- Job: stands on the rear edge of a desk, holds an upright pole and carries the clamp's lower jaw.
- Datum: the pole's axis, and the plane on which the pole stands.
- Pole: flat foot, 35 mm across, with three tapped M6 holes on an 18 mm circle, one of them straight behind the axis.
- Jaw: its flat back, 100 mm wide, lies 42 mm behind the axis. It has two tapped M8 holes, 66 mm apart, to sit either 39 or 60 mm below the datum plane. It runs 38 mm below those holes.
- Underneath: a 2 mm pad with a 35 mm hole round the axis.
- Loads: the jaw is pushed down with 1250 N at each of two points, 4 mm behind the axis. The pole carries 172 N, 404 mm ahead of it.
- Room: 120 x 120 mm on the desk; nothing beyond 60 mm behind the axis.
- Indoors, black; 40,000 a year.

The clamp force decides the thickness. It bends the leg with 2500 N x 40.5 mm, and across the upper pair of 10 mm holes 80 mm of width is left. At 5 mm that gives 304 MPa, so I use S355 cold-forming strip; 4 mm would yield.

A progressive die pierces, notches and bends it, with a 4 mm inside radius. Then it is powder coated.

The front is a half circle of 50 mm radius about the pole. It puts the tipping edge 54 mm ahead of the clamp points, so the 172 N load asks 172 x 0.354 / 0.054 = 1130 N of the 2500 N available.

The leg is 112 mm high, so it still backs the jaw's heel, 98 mm down, in the lower position. Four holes give the two positions.

Three countersunk holes take the pole's screws from below. The countersinks are 11.4 mm wide and leave a 2.6 mm land. The heads stand 0.6 mm proud, inside the pad's hole.

CAD program (FreeCAD, mm):

```python
"""Bracket."""

import math

import FreeCAD as App
import Part
from FreeCAD import Vector

M6_CLEAR = 6.6
BRACKET_T = 5
BRACKET_R = 0.8 * BRACKET_T
CLAMP_W = 100
CLAMP_CORNER = 7
LEG_Y = 42
LEG_H = 112
LEG_HOLE_D, LEG_HOLE_X, LEG_HOLE_DROPS = 10, 33, (39, 60)  # two jaw positions, for desks to 60 and to 80
FOOT_PCD = 18
FOOT_SCREWS = 3
SINK_D = 11.4


def strip(thickness, radius):
    """Section of a bent strip, to the left of its inner face."""
    outer = radius + thickness
    x = -CLAMP_W / 2
    bend_y = LEG_Y - radius
    diag = math.sqrt(0.5)

    p1 = Vector(x, -CLAMP_W / 2, -thickness)
    p2 = Vector(x, bend_y, -thickness)
    inner_mid = Vector(x, bend_y + radius * diag, -outer + radius * diag)
    p3 = Vector(x, LEG_Y, -outer)
    p4 = Vector(x, LEG_Y, -LEG_H)
    p5 = Vector(x, LEG_Y + thickness, -LEG_H)
    p6 = Vector(x, LEG_Y + thickness, -outer)
    outer_mid = Vector(x, bend_y + outer * diag, -outer + outer * diag)
    p7 = Vector(x, bend_y, 0)
    p8 = Vector(x, -CLAMP_W / 2, 0)

    return Part.Face(Part.Wire([
        Part.LineSegment(p1, p2).toShape(),
        Part.Arc(p2, inner_mid, p3).toShape(),
        Part.LineSegment(p3, p4).toShape(),
        Part.LineSegment(p4, p5).toShape(),
        Part.LineSegment(p5, p6).toShape(),
        Part.Arc(p6, outer_mid, p7).toShape(),
        Part.LineSegment(p7, p8).toShape(),
        Part.LineSegment(p8, p1).toShape(),
    ]))


def d_outline(back):
    left = Vector(-CLAMP_W / 2, 0, 0)
    right = Vector(CLAMP_W / 2, 0, 0)
    back_right = Vector(CLAMP_W / 2, back, 0)
    back_left = Vector(-CLAMP_W / 2, back, 0)
    return Part.Face(Part.Wire([
        Part.Arc(left, Vector(0, -CLAMP_W / 2, 0), right).toShape(),
        Part.LineSegment(right, back_right).toShape(),
        Part.LineSegment(back_right, back_left).toShape(),
        Part.LineSegment(back_left, left).toShape(),
    ]))


bracket = strip(BRACKET_T, BRACKET_R).extrude(Vector(CLAMP_W, 0, 0))
bracket = bracket.common(d_outline(LEG_Y + BRACKET_T).extrude(Vector(0, 0, -LEG_H)))
bracket = bracket.removeSplitter().Solids[0]

# lower corners of the leg
corners = [
    e for e in bracket.Edges
    if all(abs(v.Z + LEG_H) < 1e-4 for v in e.Vertexes)
    and abs(e.Vertexes[0].X - e.Vertexes[-1].X) < 1e-4
]
bracket = bracket.makeFillet(CLAMP_CORNER, corners)

holes = [
    Part.makeCylinder(LEG_HOLE_D / 2, LEG_Y + 2 * BRACKET_T, Vector(x, 0, -z), Vector(0, 1, 0))
    for x in (-LEG_HOLE_X, LEG_HOLE_X)
    for z in LEG_HOLE_DROPS
]
bracket = bracket.cut(holes)

# screws enter from the underside
for i in range(FOOT_SCREWS):
    angle = math.radians(90 + i * 360 / FOOT_SCREWS)
    pos = Vector(FOOT_PCD / 2 * math.cos(angle), FOOT_PCD / 2 * math.sin(angle), -BRACKET_T)
    bracket = bracket.cut(Part.makeCylinder(M6_CLEAR / 2, 2 * BRACKET_T, pos))
    bracket = bracket.cut(Part.makeCone(SINK_D / 2, 0, SINK_D / 2, pos))

result = bracket.removeSplitter()
Part.show(result)
```
